- Frame plate of the hinged air-screen door on a combine. Only screened air may reach the cooler behind it. 300 a year.
- Datum: the rotary screen's centre, with x to the rear and z up.
- The plastic door cover's rim has corners at (488, 270), (285, 460), (-400, 388), (-512, -140), (-512, -458) and (488, -420). Ahead of x -512 it bulges out, with corners at (-512, -157), (-628, -190), (-615, -395), (-540, -430) and (-512, -430); the bulge is hollow and open at the back.
- The cooler's opening runs from x -225 to 360 and z -425 to 207. A foam collar 22 wide round it presses on the plate.
- Screen motor: two M6 screws, 48 above and below the datum; with the mesh, 4 kg.
- Blower outlet, 40 across, at (-405, -55); cables at (410, -90).
- Closing knob: M8 at (-322, -492).
- Two hinges along the rear edge.
- Heavy chaff.

The plate needs stiffness round its edge and as much open area as possible in the middle. It is cut flat from 3 mm S235, to the cover's rim and round its front bulge, with corners of 15; only the lower edge leaves the rim. Steel lets the hinges and the cover's posts be welded on.

Four windows open 82% of the cooler's area. The cross between them carries the motor: its upright is 60 wide for the two screws, its level bar 40. A tab 50 wide reaches below the rim to the knob. Holes of 42 and 22 pass the blower's outlet and the cables. The plate weighs about 13 kg.

The lower edge is level, though the cover's rim rises to the rear. Cut to the rim, the plate would give the collar's bottom strip its full 22 of seat at the front and none at the rear, and unscreened air could pass there. So its lower rear corner lies 38 below the rim's, at (488, -458), and the edge reaches 11 below the collar all along.

The plate closes the cover's bulge too, which reaches up to 116 ahead of x -512. A plate that stopped there would leave about 240 cm² open behind the mesh, where air and chaff would get round the screen. So it is carried out to the bulge's corners. The level edge and the closed bulge cost about 1 kg.

CAD program (build123d, mm):

```python
"""Screen baffle, placed as on the machine: the brief's datum, the screen's centre, lies at x 420 and z 1130, and the plate's outer face at y 1077."""

from functools import cache
from typing import NamedTuple
from build123d import *

X, Y, Z = Vector(1, 0, 0), Vector(0, 1, 0), Vector(0, 0, 1)
HERE = Location()
SIDES = (-1, 1)  # left, right
CUT = Mode.SUBTRACT
SHEET_POST = 25
CLEARANCE = {3: 3.4, 4: 4.5, 5: 5.5, 6: 6.6, 8: 9, 10: 11, 12: 13.5, 16: 17.5, 20: 22}


def along(point, way, across=None):
    """A place whose z axis points the given way."""
    way = Vector(way).normalized()
    across = across or (X if abs(way.X) < 1e-6 else Y if abs(way.Y) < 1e-6 else Z.cross(way))
    return Location(Plane(point, x_dir=across, z_dir=way))


def side(y):
    """Sketch plane seen from the left: its x and y are the machine's x and z, and it grows toward -y."""
    return Plane((0, y, 0), X, -Y)


def at_y(xz, y):
    x, z = tuple(xz)[:2]
    return Vector(x, y, z)


def span(x0, x1, y0, y1, corner=0):
    return [(x0, y0, corner), (x1, y0, corner), (x1, y1, corner), (x0, y1, corner)]


class Bar(NamedTuple):
    """A length of stock from start to end. size: (w, h, wall) of a box section or (d, wall) of a tube; cuts: normals of slanted ends."""

    start: tuple
    end: tuple
    size: tuple
    cuts: tuple = (None, None)
    across: Vector = None

    @property
    def place(self):
        return along(self.start, Vector(self.end) - Vector(self.start), self.across)

    @property
    def length(self):
        return (Vector(self.end) - Vector(self.start)).length


class Screws(NamedTuple):
    """Screws of one size that go in the same way; seats lie under their heads, in each of the given frames."""

    size: int
    length: float
    way: Vector
    seats: list
    frames: list = [HERE]

    @property
    def places(self):
        return [frame * along(seat, -Vector(self.way)) for frame in self.frames for seat in self.seats]

    def sunk(self, grip):
        return [place * Pos(0, 0, -grip) for place in self.places]

    def nuts(self, grip):
        return [place * Pos(0, 0, -grip) * Rot(180, 0, 0) for place in self.places]


def inset(points, by):
    """A convex outline, drawn in on every side."""
    corners = kept = [Vector(p) for p in points]
    middle = sum(corners, Vector()) / len(corners)
    for a, b in zip(corners, corners[1:] + corners):
        inward = Z.cross(b - a).normalized()
        inward *= 1 if inward.dot(middle - a) > 0 else -1
        depths, clipped = [(p, inward.dot(p - a) - by) for p in kept], []
        for (p, u), (q, v) in zip(depths, depths[1:] + depths):
            clipped += [p] * (u >= 0) + ([p + (q - p) * (u / (u - v))] if u * v < 0 else [])
        kept = clipped
    return kept


def pad(points, height, slope):
    """The two layers of a swelling whose walls lean in by slope; a layer is (outline, height, inset)."""
    return [(points, 0, 0), (points, height, slope)]


def grip(x, z, width=90, height=28):
    return span(x - width / 2, x + width / 2, z - height / 2, z + height / 2, 10)


class Skin(NamedTuple):
    """A formed cover: convex swellings with rounded edges, and mounds, that stand on a sketch plane, toward its normal or (way -1) against it. Its windows are routed out."""

    plane: Plane
    pads: list
    radius: float = 14
    way: int = 1
    windows: list = ()
    mounds: list = ()
    recesses: list = ()

    @property
    def rim(self):
        return Plane(self.plane.origin, self.plane.x_dir, self.plane.z_dir * self.way)

    @property
    def cores(self):
        return [[self.plane.from_local_coords((p.X, p.Y, self.way * (z - self.radius))) for points, z, by in layers for p in inset(points, by + self.radius)] for layers in self.pads]


DECK = 610  # top of the cross members
ROOM_X, ROOM_Z, CAB_Y = 825, 1395, (-45, 1035)
ROOM_POSTS = [Bar((x, y, DECK), (x, y, ROOM_Z - 25), (50, 50, 4)) for x in (135, ROOM_X + 50) for y in CAB_Y]
PANEL_T = 3
SCREEN_Y = 1077
SCREEN_DEPTH = 78
SCREEN_CENTRE = (420, 1130)
SCREEN_DOOR = Skin(side(SCREEN_Y), [pad([(908, 1400), (705, 1590), (20, 1518), (-92, 990), (-92, 672), (908, 710)], SCREEN_DEPTH, 16),
                                    pad([(-208, 940), (0, 1000), (0, 700), (-120, 700), (-195, 735)], SCREEN_DEPTH - 30, 10)], 12, -1)
BAFFLE_EDGES = [[*SCREEN_DOOR.pads[0][0][0][:-1], (908, 672)], SCREEN_DOOR.pads[1][0][0]]  # the cover's rim, but level below the cooler's collar, and its front bulge
BLOWER = (15, 1075)
SCREEN_HUB = along(at_y(SCREEN_CENTRE, SCREEN_Y), Y)
SCREEN_MOTOR_BOLTS = Screws(6, 16, -Z, [(0, s * 48, 5) for s in SIDES], [SCREEN_HUB])
COOLER_WINDOW = (195, 780, 705, 1337)
SCREEN_LEADS = (830, 1040)
SCREEN_KNOB = Screws(8, 16, -Y, [(ROOM_POSTS[1].start[0] - 25 - SHEET_POST / 2, SCREEN_Y, DECK + 28)])


def outline(points):
    """A flat face through (x, y) corners; a third number rounds that corner."""
    face = Face(Wire.make_polygon([p[:2] for p in points]))
    for radius in {p[2] for p in points if len(p) > 2 and p[2]}:
        spots = [Vector(p[:2]) for p in points if p[2:] == (radius,)]
        face = face.fillet_2d(radius, [v for v in face.vertices() if any((Vector(v) - s).length < 1e-4 for s in spots)])
    return face


def plate(plane, points, thickness, mode=Mode.ADD):
    """Extrudes an outline from a sketch plane."""
    extrude(plane * outline(points), amount=thickness, dir=plane.z_dir, mode=mode)


def bores(plane, centres, d, depth):
    """Round holes from a sketch plane, as deep to either side."""
    add([Solid.make_cylinder(d / 2, 2 * depth, plane.shift_origin(plane.from_local_coords(c)).offset(-depth)) for c in centres], mode=CUT)


def clearance_holes(screws, at=HERE):
    add([at.inverse() * p * Solid.make_cylinder(CLEARANCE[screws.size] / 2, screws.length + 1, Plane((0, 0, 1), X, -Z)) for p in screws.places], mode=CUT)


@cache
def make_screen_baffle():
    with BuildPart() as piece:
        x0, x1, z0, z1 = COOLER_WINDOW
        for edge in BAFFLE_EDGES:
            plate(side(SCREEN_Y), [(*p, 15) for p in edge], PANEL_T)
        for a, b in ((x0, SCREEN_CENTRE[0] - 30), (SCREEN_CENTRE[0] + 30, x1)):
            for c, d in ((z0 + 15, SCREEN_CENTRE[1] - 20), (SCREEN_CENTRE[1] + 20, z1)):
                plate(side(SCREEN_Y), span(a, b, c, d, 20), PANEL_T, CUT)
        x, _, z = SCREEN_KNOB.seats[0]
        plate(side(SCREEN_Y), span(x - 25, x + 25, z - 18, z + 70, 12), PANEL_T)
        clearance_holes(SCREEN_KNOB)
        bores(side(SCREEN_Y), [BLOWER], 42, 5)
        bores(side(SCREEN_Y), [SCREEN_LEADS], 22, 5)
        clearance_holes(SCREEN_MOTOR_BOLTS)
    return piece.part


result = make_screen_baffle()
```
